A push rod works a robot's forearm from behind the elbow. This part links the rod's upper bearing to the fork of the elbow housing.

Zero is the middle of the bearing; plus points to the nearer cheek of the fork.
- The bearing has a 25 mm bore and is 23 mm wide.
- The plus cheek has a 30 mm bore from 23 to 45 mm. Its outer face is a flat pad 50 mm across and may be tapped.
- The minus cheek has a 24 mm bore from −66 to −82 mm, closed at the end.
- Loose sleeves with a 24.2 mm bore fill the space between the bearing and the minus cheek, but for 0.2 mm.
- The rod pushes and pulls with up to 11 kN.
- The part must go in from the plus side once rod and sleeves are in place, and come out again for service. It must not turn in the cheeks.

We need 1,200 a year.

Both cheeks carry the load, so the shaft bends like a beam on two supports. With the cheeks' middles 34 and 74 mm from the bearing, 11 kN gives about 256 Nm, or 167 MPa in the 25 mm section. Quenched and tempered 42CrMo4 has ample margin for that.

The diameters fall from 30 to 25 to 24 mm toward the entry end. Each ground seat therefore passes the wider bores freely and meets only its own. The step from 30 to 25 mm keeps the bearing's inner ring between itself and the sleeves, with 0.2 mm of play, so that the head can lie on its pad.

A head 50 mm across and 5 mm thick lies on the pad. Three M5 screws through it, on a 40 mm circle, stop the shaft from turning or creeping out. They are also all that has to be undone before the shaft is drawn out.

With a plain head, though, the shaft would give nothing to draw it by. Its 25 mm seat is 0.01 mm over the bearing's bore and holds with some 3 kN, the minus bore is closed, and a puller can't get behind the head. So the head has three M6 threads right through it, on the 40 mm circle midway between the screw holes, for screws that push off the pad with some 1 kN each. The seat is 23 mm long, and the bearing may first slide up to 11.5 mm toward the plus cheek. With the head's 5 mm that makes 39.5 mm, so the screws should be 45 mm long and threaded all along.

The shaft is turned from bar in one piece, 131 mm long.

The model, in build123d:

```python
"""Rod shaft."""

import math
from collections import namedtuple
from build123d import *

Ring = namedtuple("Ring", "bore outside width")
Holes = namedtuple("Holes", "kind d depth plane points", defaults=[[(0, 0)]])  # drill, dimple, tap, ream, seat, bore, pocket, groove, recess or sink, down from the plane
Flat = namedtuple("Flat", "plane height discs", defaults=[None])  # a milled floor: all that stands above it, or what lies within the discs
Break = namedtuple("Break", "plane discs")  # a chamfer, milled round the outline of a face
Round = namedtuple("Round", "start outside inside edge", defaults=[(), 0.5])  # steps of (diameter, z of its end[, diameter at its end])


def polar(radius, angle, centre=(0, 0)):
    return (centre[0] + radius * math.cos(math.radians(angle)), centre[1] + radius * math.sin(math.radians(angle)))


def circle_of(radius, count, start=0, centre=(0, 0)):
    return [polar(radius, start + 360 * k / count, centre) for k in range(count)]


def corners(x, y, centre=(0, 0)):
    return [(centre[0] + i * x, centre[1] + j * y) for i, j in ((1, 1), (-1, 1), (-1, -1), (1, -1))]


def heading(a, b):
    return math.degrees(math.atan2(b[1] - a[1], b[0] - a[0]))


def above(z):
    return Plane.XY.offset(z)


def rounded(points, radius):
    return [(x, y, radius) for x, y in points]


PITCH = {2.5: 0.45, 3: 0.5, 4: 0.7, 5: 0.8, 6: 1, 8: 1.25, 10: 1.5, 12: 1.75, 16: 2, 20: 1.5, 27: 1.5, 30: 1.5}
TAP_DRILL = {2.5: 2.05, 3: 2.5, 4: 3.3, 5: 4.2, 6: 5, 8: 6.8, 10: 8.5, 12: 10.2, 16: 14, 27: 25.5}
LEAD_IN = 0.4
EDGE_BREAK = 0.8
BREAK_DEPTH = 1.5
SEAT = 0.01
GROOVE_W = 3
BEARINGS = {"NJ202": Ring(15, 35, 11), "NJ203": Ring(17, 40, 12), "6804": Ring(20, 32, 7), "6803": Ring(17, 26, 5), "6900": Ring(10, 22, 6), "6001": Ring(12, 28, 8), "688": Ring(8, 16, 5),
            "61820": Ring(100, 125, 13), "32916": Ring(80, 110, 20), "32006": Ring(30, 55, 17), "22205": Ring(25, 52, 23)}
ROD_Y = 22
ROD_BEARING = BEARINGS["22205"]
ROD_HALF = ROD_BEARING.width / 2
SHAFT_PAD, SHAFT_TIP, SHAFT_HEAD, ROD_SHAFT_SCREWS = 67, -59, 5, circle_of(20, 3)
ROD_SHAFT = Round(SHAFT_TIP - ROD_Y, [(24 - SEAT, -ROD_HALF), (ROD_BEARING.bore + SEAT, ROD_HALF), (30 - SEAT, SHAFT_PAD - ROD_Y), (50, SHAFT_PAD + SHAFT_HEAD - ROD_Y)])
ROD_SHAFT_HOLES = Holes("drill", 5.5, SHAFT_HEAD, above(ROD_SHAFT.outside[-1][1]), ROD_SHAFT_SCREWS)
ROD_SHAFT_TAPS = Holes("tap", 6, SHAFT_HEAD, ROD_SHAFT_HOLES.plane, circle_of(20, 3, 60))  # screws in them push the head off its pad


def outline(discs, inset=0.0):
    """A closed line drawn anticlockwise round discs (x, y, radius); a negative radius is a hollow corner."""
    discs = [(x, y, r - inset) for x, y, r in discs]
    if len(discs) == 1:
        return Wire.make_circle(discs[0][2], Plane((*discs[0][:2], 0)))
    normals = [heading(a, b) - math.degrees(math.acos((a[2] - b[2]) / math.dist(a[:2], b[:2]))) for a, b in zip(discs, discs[1:] + discs[:1])]
    edges = []
    for k, (a, b) in enumerate(zip(discs, discs[1:] + discs[:1])):
        sweep_angle = (normals[k] - normals[k - 1]) % 360 - 360 * (a[2] < 0)
        edges.append(Edge.make_three_point_arc(*(polar(a[2], normals[k - 1] + sweep_angle * f, a) for f in (0, 0.5, 1))))
        edges.append(Edge.make_line(polar(a[2], normals[k], a), polar(b[2], normals[k], b)))
    return Wire(edges)


def stack(discs, levels, plane=Plane.XY):
    """A body on one outline, through levels of (height, inset)."""
    if len(levels) == 2 and levels[0][1] == levels[1][1]:
        return Solid.extrude(plane.offset(levels[0][0]) * Face(outline(discs, levels[0][1])), plane.z_dir * (levels[1][0] - levels[0][0]))
    return Solid.make_loft([plane.offset(z) * outline(discs, inset) for z, inset in levels], ruled=True)


def spun(points, plane=Plane.XY):
    """A body of revolution about the plane's z, from points (radius, z)."""
    return plane * Solid.revolve(Face(Wire.make_polygon([(r, 0, z) for r, z in points])), 360, Axis.Z)


def pilot_depth(holes):
    return holes.depth + 3 * PITCH[holes.d]


def cutters(*patterns):
    """What mills, drills, taps, reamers and boring tools take away."""
    tools = []
    for h in patterns:
        if isinstance(h, Flat):
            tools.append(stack(h.discs or rounded(corners(900, 900), 1), [(0, 0), (h.height + 0.5, 0)], h.plane))
            continue
        if isinstance(h, Break):
            tip = EDGE_BREAK - BREAK_DEPTH
            outer, inner = (stack(h.discs, [(-BREAK_DEPTH, foot), (1, foot + side * (BREAK_DEPTH + 1))], h.plane) for side, foot in ((-1, tip - 0.1), (1, tip)))
            tools.append(outer.cut(inner))
            continue
        r, point = h.d / 2, math.tan(math.radians(31 if h.kind == "dimple" else 20))
        if h.kind == "tap":
            core = TAP_DRILL[h.d] / 2
            side = [(r, -h.depth), (core, -h.depth), (core, -pilot_depth(h)), (0, -pilot_depth(h) - core * point)]
        elif h.kind == "ream":
            side = [(r, -h.depth), (r - 0.1, -h.depth), (r - 0.1, -h.depth - 1), (0, -h.depth - 1 - (r - 0.1) * point)]
        elif h.kind in ("drill", "dimple"):
            side = [(r, -h.depth), (0, -h.depth - r * point)]
        elif h.kind == "sink":
            side = [(0, -r)]
        else:
            side = [(r, -h.depth), (0, -h.depth)]
        mouth = [(r + LEAD_IN, 0), (r, -LEAD_IN)] if h.kind in ("seat", "ream") else [(r, 0)]
        inner, outer = r - GROOVE_W / 2, r + GROOVE_W / 2
        tool = spun([(inner, 0), (outer, 0), (outer, -h.depth), (inner, -h.depth)] if h.kind == "groove" else [(0, 0), *mouth, *side])
        tools += [h.plane * (Pos(x, y) * tool) for x, y in h.points]
    return tools


def machine(*patterns):
    """Takes faces and holes from the part that is being built, one pattern after the other."""
    for pattern in patterns:
        add(cutters(pattern), mode=Mode.SUBTRACT, clean=False)


def stepped(start, steps, edge, hollow=False):
    """The line (radius, z) of turned steps, with a chamfer on each outer corner that has room for it."""
    line, z = [], start
    for d, end, *taper in steps:
        line += [(d / 2, z), ((taper[0] if taper else d) / 2, end)]
        z = end
    line = [p for p, q in zip(line, [None] + line) if p != q]
    far = 1e3 if hollow else 0
    line, out = [(far, start), *line, (far, z)], []
    for a, b, c in zip(line, line[1:], line[2:]):
        before, after = math.dist(a, b), math.dist(b, c)
        turn = ((b[0] - a[0]) * (c[1] - b[1]) - (b[1] - a[1]) * (c[0] - b[0])) / (before * after) * (-1 if hollow else 1)
        if turn > 0.99 and b[0] > 0 and edge and min(before, after) > 2 * edge - 0.01:
            out += [tuple(v + (u - v) * edge / before for u, v in zip(a, b)), tuple(v + (w - v) * edge / after for v, w in zip(b, c))]
        else:
            out.append(b)
    return out


def turned(shape, plane=Plane.XY):
    """A turned body; an inside step of diameter 0 is solid."""
    skin = stepped(shape.start, shape.outside, shape.edge)
    bore = stepped(shape.start, shape.inside or [(0, skin[-1][1])], shape.edge, hollow=True)
    return spun(skin + bore[::-1], plane)


def machined(blank, *patterns):
    with BuildPart() as piece:
        add(blank)
        machine(*patterns)
    return piece.part


result = machined(turned(ROD_SHAFT), ROD_SHAFT_HOLES, ROD_SHAFT_TAPS)
```
